- The battery door of a toy's remote control; children must not be able to open it without a tool, nor lose its screw.
- Datum: bay centre, x along the cells; z = 0 at the outer face, inward positive.
- Opening: 54.5 x 29.6 mm, with flush edges.
- Two AA cells, 14.5 mm across, lie at y = ±7.25, z = 9.
- Sheet contacts stand in open slots at both ends, x = ±27, with their lower edges at z = 3.2. They are glued in; if the glue lets go, only the door can keep them from dropping out.
- At the -x end the bay's wall has a window 11.6 mm wide, from the outer face up to z = 3.2. It ends at x = -28.5; beyond it lies the housing's floor, 1.5 mm thick, for the door to hook behind.
- At the +x end there is a 7.0 mm round pocket, 3.5 mm deep, at x = 31.7, joined to the opening by a 6.6 mm neck. Above it sits a brass M2.5 insert, from z = 8 to 12.
- Indoor use, frequent opening.
- 100,000 a year.

A tab at one end and a screw at the other hold the door, so a single screw opens it. The tab is 11 mm wide and enters the window first; then the door swings shut.

The screw sits in a lug 6.6 mm across, with its head sunk 2.0 mm. The hole is only 2.1 mm wide. An M2.5 screw with a 1.8 mm neck is turned through it once, and its thread then can't fall back out.

Inside, the door does three small jobs. At the screw's end a tooth 5.4 mm wide reaches z = 3.15, just under the contacts, and at the other end the tab lies under them; both keep them in their slots if the glue fails. A rib between the cells, 1.2 mm wide and up to z = 2.9, stiffens the plate and stays 1.8 mm clear of them; only the tab's root is hollowed to their shape. Two cross ribs, up to z = 1.75, keep the cells at the height of their contacts.

The plate is 1.5 mm thick and 29.2 mm wide, so about 0.2 mm is left along each side. ABS is tough enough for frequent opening, and all features release along z.

The part in build123d (millimetres):

```python
"""Remote door."""

from math import copysign, radians, tan
from build123d import *

WALL, RIB = 1.5, 1.2
DRAFT = 1.0
CELL_PITCH = 14.5
CELL_Z = 9.0
BAY_HALF = 27.05
PLATE_Z = (3.2, 16.4)
DOOR_LUG_X, DOOR_LUG_D, DOOR_LUG_H, DOOR_TAB_W, DOOR_NECK_W = 31.7, 6.6, 3.5, 11.0, 6.0
DOOR_HOLE = 2.1
SIDE = Plane.YZ  # y, z; its normal points to +x


def grown(points, by):
    """A polygon moved outward by that much."""
    ring = list(zip(points[-1:] + points[:-1], points, points[1:] + points[:1]))
    turn = copysign(1, sum(p[0] * q[1] - p[1] * q[0] for _, p, q in ring))
    out = []
    for a, p, b in ring:
        m, n = (Vector(v[1] - u[1], u[0] - v[0]).normalized() * turn for u, v in ((a, p), (p, b)))
        step = (m + n) * (by / (1 + m.dot(n)))
        out.append((p[0] + step.X, p[1] + step.Y))
    return out


def ring_of(points, level=0.0, plane=Plane.XY, radius=0.0):
    wire = Wire.make_polygon([(x, y, level) for x, y in points])
    return plane * (wire.fillet_2d(radius, wire.vertices()) if radius else wire)


def prism(points, base, tip, draft=0.0, plane=Plane.XY, radius=0.0):
    """An outline extruded from one level to another; with draft it narrows toward the tip."""
    lean = abs(tip - base) * tan(radians(draft))
    if not draft:
        return Solid.extrude(Face(ring_of(points, base, plane, radius)), plane.z_dir * (tip - base))
    return Solid.make_loft([ring_of(points, base, plane, radius), ring_of(grown(points, -lean), tip, plane, radius and radius - lean)], ruled=True)


def block(xs, ys, zs, draft=0.0, plane=Plane.XY, radius=0.0):
    return prism([(xs[0], ys[0]), (xs[1], ys[0]), (xs[1], ys[1]), (xs[0], ys[1])], *zs, draft, plane, radius)


def post(x, y, base, tip, d, draft=0.0, plane=Plane.XY):
    """A round post or hole of diameter d at its tip, which widens toward its base by the draft."""
    height = abs(tip - base)
    foot = Plane(plane.from_local_coords((x, y, base)), z_dir=plane.z_dir * copysign(1, tip - base))
    return Solid.make_cone(d / 2 + height * tan(radians(draft)), d / 2, height, foot) if draft else Solid.make_cylinder(d / 2, height, foot)


def bay_half_width(cells):
    return cells * CELL_PITCH / 2 + 0.1


def plate_y(cells, first, span):
    return (first + (span - cells) / 2) * CELL_PITCH


cells = 2

half = bay_half_width(cells)
with BuildPart() as door:
    add(block((0.45 - BAY_HALF, BAY_HALF), (-half, half), (0, WALL), DRAFT, radius=0.8))
    # A tooth at each end (only the one at +x reaches under the contacts), the rib between the cells, the tab, and the lug for the screw
    between, thick = [plate_y(cells, k, 2) for k in range(cells - 1)], PLATE_Z[0] - 0.3
    add([block((end * (BAY_HALF - 1.8), end * (BAY_HALF - back)), (y - 2.7, y + 2.7), (WALL, PLATE_Z[0] - 0.05)) for end, back in ((1, 0.05), (-1, 0.5)) for y in between])
    add([block((1.5 - BAY_HALF, BAY_HALF - 1.5), (y - RIB / 2, y + RIB / 2), (WALL, thick)) for y in between])
    add([block((-BAY_HALF - 3.2, 1 - BAY_HALF), (-DOOR_TAB_W / 2, DOOR_TAB_W / 2), (WALL + 0.1, thick)), block((0.5 - BAY_HALF, 5 - BAY_HALF), (-DOOR_TAB_W / 2, DOOR_TAB_W / 2), (WALL, thick))])
    add([block((BAY_HALF - 5, DOOR_LUG_X), (-DOOR_NECK_W / 2, DOOR_NECK_W / 2), (0, thick)), post(DOOR_LUG_X, 0, 0, DOOR_LUG_H, DOOR_LUG_D, DRAFT)])
    add([post(plate_y(cells, k, 1), CELL_Z, 1.5 - BAY_HALF, BAY_HALF - 1.5, CELL_PITCH + 0.1, 0, SIDE) for k in range(cells)], mode=Mode.SUBTRACT)
    with Locations(Plane((DOOR_LUG_X, 0, 0), z_dir=(0, 0, -1))):
        CounterBoreHole(DOOR_HOLE / 2, 2.35, DOOR_LUG_H - WALL)
    # Ribs that keep the cells up
    add([block((x - 0.6, x + 0.6), (1 - half, half - 1), (WALL, CELL_Z - CELL_PITCH / 2)) for x in (-14, 14)])

result = door.part
```
